- The balls of a slewing bearing go in through a radial hole in its inner ring. This piece closes the hole for good.
- Datum: the bearing's axis and the plane of the balls. The hole is 8.5 mm in diameter, lies in that plane and runs from the ring's bore at 62 mm radius to the raceway. On its way it crosses the 9 mm hole of an M8 screw, centred at 73.5 mm radius, so the plug must stay beyond 78 mm radius. The screw goes in after the plug.
- The balls are 8 mm in diameter and run on a 90 mm radius. The ring's outside radius is 88.5 mm.
- A 2 mm hole rises from the ring's underside and meets the filling hole at 82.5 mm radius.
- Balls carry up to 1.1 kN each. None may strike an edge or load the plug as it passes.
- It is fitted from the bore and must be turned to the right angle there.
- Greased, with some dust. 600 a year.

The plug must continue the raceway without ever becoming part of it. It is an 8.46 mm pin, 9.5 mm long, turned from 42CrMo4, then hardened and ground.

A groove of 4 mm radius crosses its outer end, set 0.4 mm behind the balls' path. The groove is straight while the path curves, so 0.3 mm is left at the ends of its floor. The least gap, 0.16 mm, is at its lips. The balls therefore cross unloaded.

The groove only works if it lies along the raceway. A driver slot 1.5 mm wide and 1 mm deep in the inner end turns the plug to that angle. A 2.1 mm cross hole, 4 mm from the inner end, then takes a 2 mm pin from the ring's underside, which stops the plug from turning or moving. About 2 mm of steel remains between the cross hole and both the slot and the groove.

The part in FreeCAD (millimetres):

```python
"""Filling plug. Closes the hole that the balls went in by; its groove lies just behind the raceway, and a driver in its slot clocks it.
z runs outward from the plug's inner end, which lies 78.5 mm from the bearing's axis; x is parallel to that axis."""

import FreeCAD as App
import Part
from FreeCAD import Vector

PLUG_PIN_D = 2
SLIP = 0.02
LEAD = 0.5
BALL_D = 8
RACE_R = 90
FILL_D = 8.5
PLUG_R, PLUG_L, PLUG_PIN_R, PLUG_HOLE, PLUG_RELIEF, PLUG_SLOT = 78.5, 9.5, 82.5, PLUG_PIN_D + 0.1, 0.4, (1.5, 1)

plug = Part.makeCylinder(FILL_D / 2 - SLIP, PLUG_L)
plug = plug.makeChamfer(LEAD, [e for e in plug.Edges if e.BoundBox.ZMax < LEAD])

groove = Part.makeCylinder(BALL_D / 2, 2 * FILL_D, Vector(0, -FILL_D, RACE_R - PLUG_RELIEF - PLUG_R), Vector(0, 1, 0))
pin_hole = Part.makeCylinder(PLUG_HOLE / 2, 2 * FILL_D, Vector(-FILL_D, 0, PLUG_PIN_R - PLUG_R), Vector(1, 0, 0))
slot = Part.makeBox(FILL_D, *PLUG_SLOT, Vector(-FILL_D / 2, -PLUG_SLOT[0] / 2, 0))
plug = plug.cut(groove).cut(pin_hole).cut(slot)

result = plug
Part.show(result)
```
